When its latch lets go, a tray's handle must spring open by itself, yet the spring may add no more than 0.5 N at the handle's end, 39.5 mm from the pivot. The spring sits on a 2 mm pin, in a pocket of the handle that is 3.8 mm high and leaves 2.1 mm round the pin's axis; from that axis, with the handle open, a fixed wall lies 7.8 mm rearward and can be pushed on 6.7 mm to the left, and the handle's inner face can be pushed on 2.8 mm left and 7.9 mm forward. Shutting turns the handle 62° clockwise, seen from above, and it stays shut for years.

Room for only 2.1 mm round the axis points to a coil of thin wire: 0.5 mm stainless 301 spring wire, formed on a coiling machine.

The mean diameter is 3.2 mm, so the outside is 3.7 mm in a pocket of 4.2. With 5.2 turns at 0.55 mm pitch the coil is 3.4 mm high, inside the 3.8 mm.

The straight legs, 10 and 8.2 mm long, bend too and count as (10 + 8.2) / (3π × 3.2) = 0.6 of a turn. The rate is 190,000 × 0.5⁴ / (64 × 3.2 × 5.8) = 10 N·mm per radian. Shutting the handle by 62° adds 11 N·mm, or 0.3 N at its end, which leaves room under the limit for some preload.

Without preload the legs would only just touch the wall and the open handle, and the push would fade to nothing before the handle is fully open. The free spring's handle leg therefore stands 20° further anticlockwise, seen from above, and the legs are pinched together by that much when the spring is fitted. The spring then pushes with 3.5 N·mm when the handle is open and 14.3 N·mm, or 0.36 N at its end, when it is shut. Shut, the wire bears 32 × 14.3 / (π × 0.5³) = 1,170 MPa, below the 1,400 MPa, or 70% of its strength of about 2,000 MPa, that suits a steady load.

The coil is wound left-handed, so shutting the handle winds it up. Its bore then shrinks from 2.7 to 2.6 mm and still clears the pin by 0.3 mm all round. Two straight legs run tangentially to the fixed wall and to the handle.

The part in FreeCAD (millimetres):

```python
"""Torsion spring. About the pivot, wound left-handed, so that shutting the lever winds it up."""

import FreeCAD as App
import Part
from FreeCAD import Vector
from math import acos, atan2, cos, degrees, hypot, radians, sin

SHIELD_T = 0.07
BACK = -SHIELD_T
WALL = 1.4
FLOOR = BACK - WALL
PIVOT, OPEN = (32.5, -9.3), 62
LEVER_L = 39.5
LEVER_END = 1
WEB_BACK = [(-LEVER_L, 0.6), (-20, -0.4), (LEVER_END, -2.4)]
WIRE = 0.5
COIL_D = 3.2
COIL_PITCH = 0.55
TURNS = 5
COIL_Z = -3
FIXED_LEG_X, LEVER_LEG_AT = 25.8, 0.77
PRELOAD = 20  # degrees by which the free spring's leg stands past the open lever


def turned(point, angle):
    """A point of the plan, turned about the origin."""
    (x, y), a = point, radians(angle)
    return x * cos(a) - y * sin(a), x * sin(a) + y * cos(a)


def leg(tip, hand):
    """Where a straight leg to this tip leaves the coil, as an angle."""
    return degrees(atan2(tip[1], tip[0]) + hand * acos(COIL_D / 2 / hypot(*tip)))


FIXED_TIP = (FIXED_LEG_X - PIVOT[0], FLOOR - WIRE / 2 - PIVOT[1])
web_back = Part.Arc(*[Vector(x, y, 0) for x, y in WEB_BACK]).toShape()
web_point = web_back.valueAt(web_back.getParameterByLength(LEVER_LEG_AT * web_back.Length))
LEVER_TIP = turned((web_point.x, web_point.y + WIRE / 2), OPEN + PRELOAD)
COIL_FROM, COIL_TO = leg(FIXED_TIP, -1), leg(LEVER_TIP, 1)
WRAP = 360 * TURNS + (COIL_FROM - COIL_TO) % 360
COIL_TOP = COIL_Z + COIL_PITCH * WRAP / 360

helix = Part.makeHelix(COIL_PITCH, COIL_TOP - COIL_Z, COIL_D / 2, 0, True)
helix.Placement = App.Placement(Vector(0, 0, COIL_Z), App.Rotation(Vector(0, 0, 1), COIL_FROM))
coil = helix.Edges[0]
coil_start, coil_end = coil.Vertexes[0].Point, coil.Vertexes[-1].Point
start, end = Vector(*FIXED_TIP, COIL_Z), Vector(*LEVER_TIP, COIL_TOP)
wire = Part.Wire([
    Part.LineSegment(start, coil_start).toShape(),
    coil,
    Part.LineSegment(coil_end, end).toShape(),
])

profile = Part.Wire(Part.Circle(start, coil_start - start, WIRE / 2).toShape())
result = wire.makePipeShell([profile], True, False)
Part.show(result)
```
